Sensor leads on a lifting mast run in a small plastic drag chain, and its fixed end needs a holder on the mast's cross tie.

The tie is 25 mm thick. Take its top edge and the chain's centre line as datum. Two M5 threads are ready in its front face on the centre line, 10 and 28 mm below the edge. The chain's end bracket is 38 mm wide and has two M4 threads 20 mm apart, 14 mm above the edge. It stands behind the tie's front face by 25 mm, on two spacers of 8 mm diameter that pass over the tie.

The chain leaves upward, 34 mm behind the tie's front face, with a pull of up to 100 N that varies as the mast moves. The place is in plain view, indoors. 300 pieces a year.

Everything bolts on from the front, so a flat plate does the job: 52 × 66 mm, 3 mm thick, laser cut from S235. It needs no bend, because the spacers make the step back to the chain.

The lower part lies on the tie with two 5.5 mm holes. The upper part stands 26 mm above the tie's edge with two 4.5 mm holes for the bracket. At 52 wide it covers the 38 mm bracket with 7 mm to spare at each side.

The chain pulls 35.5 mm behind the middle of the plate's thickness, so 100 N bends it with 3.55 N m. Across the upper M5 hole 46.5 mm of width is left, and the stress is 51 MPa. That is low enough for a load that comes and goes with every lift.

Corners are rounded by 2 mm. The plate is tumbled and zinc plated, since it stays in sight unpainted.

CAD program (CadQuery, mm):

```python
"""Drag chain plate. The origin is the middle of its lower edge, 40 below the tie's top edge; y runs upward."""

import cadquery as cq

CLEAR = {3: 3.4, 4: 4.5, 5: 5.5, 6: 6.6, 8: 9, 10: 11, 12: 13.5, 16: 16.5}  # clearance holes


def grid(us, vs):
    return [(u, v) for u in us for v in vs]


def pair(v):
    return -v, v


DRAG_PLATE = (52, 66, 3)
DRAG_SCREWS = ([(0, 12), (0, 30)], grid(pair(10), [54]))

plate = (
    cq.Workplane("XY")
    .box(*DRAG_PLATE, centered=(True, False, False))
    .edges("|Z")
    .fillet(2)
)

for d, centres in zip((CLEAR[5], CLEAR[4]), DRAG_SCREWS):
    holes = cq.Workplane("XY").pushPoints(centres).circle(d / 2).extrude(DRAG_PLATE[2])
    plate = plate.cut(holes)

result = plate
```
